In a rope-driven knee brace, the outer sheath of the rope ends at a post on the thigh, and a ring load cell there measures the pull. This part passes the sheath's thrust, up to 960 N, to the cell and to nothing else. Measure along the rope from the cell's upper face. The cell is 16 mm across and 6 mm high with an 8.2 mm bore. Below it the post is 12 mm thick, also with an 8.2 mm bore. The sheath's steel end is 8 mm across and 16 mm long, with a groove 3.6 mm wide centred 7 mm from its tip; it must stay seated when the rope goes slack. The 2.5 mm rope runs on through the middle. The thigh bar's face lies 8.5 mm from the rope's axis, and below the post there are 6 mm free. The part must not drop out of the post, or squeeze the cell. Forty a year, near sweat and dust.

If anything clamps the load cell, it reads wrongly. So the part slides in the post and only its shoulder presses on the cell. It is turned from stainless steel 303, drilled from both ends.

The shank is 7.97 mm across, free in the 8.2 mm bores. A groove for an 8 mm circlip lies just beyond the post and leaves 0.3 mm of float: the part cannot fall out, yet the clip never loads the cell.

The 14 mm head clears the thigh bar by 1.5 mm. Its 8.1 mm socket is 12 mm deep and takes the sheath's end. An M3 thread across it, 7 mm above the socket's floor, meets the end's groove, so a set screw holds the sheath when the rope is slack.

The floor is 2 mm thick with a 3.2 mm hole for the rope. At 960 N it sees 960 / (π × 8.1 × 2) = 19 MPa in shear, and the shoulder presses on the cell with about 12 MPa.

CAD program (OpenSCAD, mm):

```openscad
// Sheath stop. Slides in the post, so that its shoulder puts the rope's whole pull, and nothing else, on the load cell.

$fn = 96;

SLIP = 0.03;
POST = [36, 12, 16];
LOAD_CELL = [16, 8.2, 6];
ADJUSTER_D = 8;
ADJUSTER_HEAD = [14, 14];
// the crimped end, and its groove for a set screw: diameter, height; the float leaves the load cell unclamped
SHEATH_END = [8, 16];
SHEATH_GROOVE = [7.2, 7];
SHEATH_FLOOR = 2;
SHEATH_FLOAT = 0.3;

ROPE_WAY = 3.2;
SHEATH_SEAT_D = SHEATH_END[0] + 0.1;
CLIP_GROOVE = [7.6, 0.9];
SHEATH_SCREW_Z = SHEATH_FLOOR + SHEATH_GROOVE[1];
SHEATH_CLIP_Z = -LOAD_CELL[2] - POST[1] - SHEATH_FLOAT;

// A head for the sheath's end, on a shank that ends at z = 0; the rope passes through.
function sheath_socket(shank) =
    let (head = ADJUSTER_HEAD[0] / 2, top = ADJUSTER_HEAD[1], end = shank[0][1])
    concat(
        [[ROPE_WAY / 2, end]],
        shank,
        [
            [head - 0.4, 0],
            [head, 0.4],
            [head, top - 0.4],
            [head - 0.4, top],
            [SHEATH_SEAT_D / 2, top],
            [SHEATH_SEAT_D / 2, SHEATH_FLOOR],
            [ROPE_WAY / 2, SHEATH_FLOOR]
        ]
    );

function sheath_stop_profile() =
    let (
        r = (ADJUSTER_D - SLIP) / 2,
        groove = CLIP_GROOVE[0] / 2,
        below = SHEATH_CLIP_Z - CLIP_GROOVE[1]
    )
    sheath_socket([
        [r - 0.4, below - 1.5],
        [r, below - 1.1],
        [r, below],
        [groove, below],
        [groove, SHEATH_CLIP_Z],
        [r, SHEATH_CLIP_Z],
        [r, 0]
    ]);

difference() {
    rotate_extrude()
        polygon(sheath_stop_profile());

    translate([0, 0, SHEATH_SCREW_Z])
        rotate([0, 90, 0])
            cylinder(d = 3, h = ADJUSTER_HEAD[0]);
}
```
